Needed, 100 a year: a mount that lets a flat reflective sensor be set about 1 mm up or down, so that its light meets a small flag 16 mm behind the upright face it is fixed to. The light passes that face through a 7 mm hole. Measured from the light, the face has two M3 threads 2 mm lower, 6.5 mm to the rear and 34 mm to the front; the sensor is 32 × 15 × 5 mm, with a 3 mm lens 3 mm from its rear end and 3 mm below its top, two countersunk M3 holes 6.5 mm below the lens, 6 and 24 mm in front of it, and a reach of 30 mm. A cradle comes down to 7 mm above the light and a table lies 19 mm below it, in a cleanroom wiped with alcohol.

The setting has to be made without moving the face or the sensor's own screws, so a loose plate goes between them.

It is laser-cut from 4 mm stainless sheet, 51 × 19 mm, and needs no fold. Two upright slots, 6 × 3.4 mm, let it slide 1.5 mm either way on its M3 screws, more than the 1 mm asked. They lie beyond the sensor's ends, so the screws can be loosened with the sensor in place.

The sensor screws into two tapped M3 holes. An 8 mm screw passes through its 5 mm body and 3 mm into the plate, so the tip stays 1 mm short of the face behind and cannot jam the setting.

A 4 mm hole passes the light with 0.5 mm round the lens. From there to the flag is 4 + 16 = 20 mm, within reach. The top edge, 5 mm above the light, leaves 2 mm under the cradle at mid-setting. An edge 1 mm higher would touch the cradle at the 1 mm asked upward, and with 9 mm slots it could stand 2 mm in the cradle's way. The plate as it is keeps 1 mm under the cradle when set 1 mm up, and 0.5 mm at the end of the slots.

CAD program (FreeCAD, mm):

```python
"""Sensor plate. Its slots set the beam to the presence flag.

The light is at x = -130, z = 19; +x points to the rear and +z up.
The plate's back lies on y = 0, and the sensor on its other face, y = -4.
"""

import FreeCAD as App
import Part
from FreeCAD import Vector

RIGHT = Vector(0, -1, 0)
CLEAR = {3: 3.4, 4: 4.5, 5: 5.5, 6: 6.6, 8: 9}  # clearance holes to ISO 273
PIVOT_X = -229
PERCH_X = (-170, -119)
PERCH_HOLES = [(-164, 17), (-123.5, 17)]
FLAG_SENSOR_HOLES = [(-154, 12.5), (-136, 12.5)]
SENSOR_PLATE_Z = (5, 24)  # the cradle comes down to z = 26
SENSOR_PLATE_T = 4
SENSOR_PLATE_SLOT = 6  # 1.5 either way on M3 screws, which keeps the plate clear of the cradle
BEAM_Z = 19
BEAM_D = 4
CASSETTE_FOOT = 110
FOOT_X = (-17, 24)
ARM_X = (FOOT_X[0], 28)
ARM_WEB = 4
PAD_T = 2
PAD_X = ARM_X[0] + ARM_WEB + PAD_T
WAFER_X = PAD_X + CASSETTE_FOOT


def on_y(y, pairs):
    return [Vector(x, y, z) for x, z in pairs]


def slot(center, length, width, depth):
    """A slot upright in z, cut from the center toward -y."""
    r = width / 2
    h = length / 2 - r
    a = center + Vector(-r, 0, -h)
    b = center + Vector(r, 0, -h)
    c = center + Vector(r, 0, h)
    d = center + Vector(-r, 0, h)
    wire = Part.Wire([
        Part.Arc(a, center + Vector(0, 0, -h - r), b).toShape(),
        Part.LineSegment(b, c).toShape(),
        Part.Arc(c, center + Vector(0, 0, h + r), d).toShape(),
        Part.LineSegment(d, a).toShape(),
    ])
    return Part.Face(wire).extrude(RIGHT * depth)


def holes(points, way, d, depth):
    return [Part.makeCylinder(d / 2, depth, p, way) for p in points]


plate = Part.makeBox(
    PERCH_X[1] - PERCH_X[0],
    SENSOR_PLATE_T,
    SENSOR_PLATE_Z[1] - SENSOR_PLATE_Z[0],
    Vector(PERCH_X[0], -SENSOR_PLATE_T, SENSOR_PLATE_Z[0]),
)
corners = [e for e in plate.Edges if abs(e.Length - SENSOR_PLATE_T) < 1e-6]
plate = plate.makeFillet(2, corners)

cuts = [slot(p, SENSOR_PLATE_SLOT, CLEAR[3], SENSOR_PLATE_T) for p in on_y(0, PERCH_HOLES)]
cuts += holes(on_y(0, FLAG_SENSOR_HOLES), RIGHT, 3, SENSOR_PLATE_T)
cuts += holes([Vector(PIVOT_X + WAFER_X, 0, BEAM_Z)], RIGHT, BEAM_D, SENSOR_PLATE_T)
for tool in cuts:
    plate = plate.cut(tool)

result = plate
Part.show(result)
```
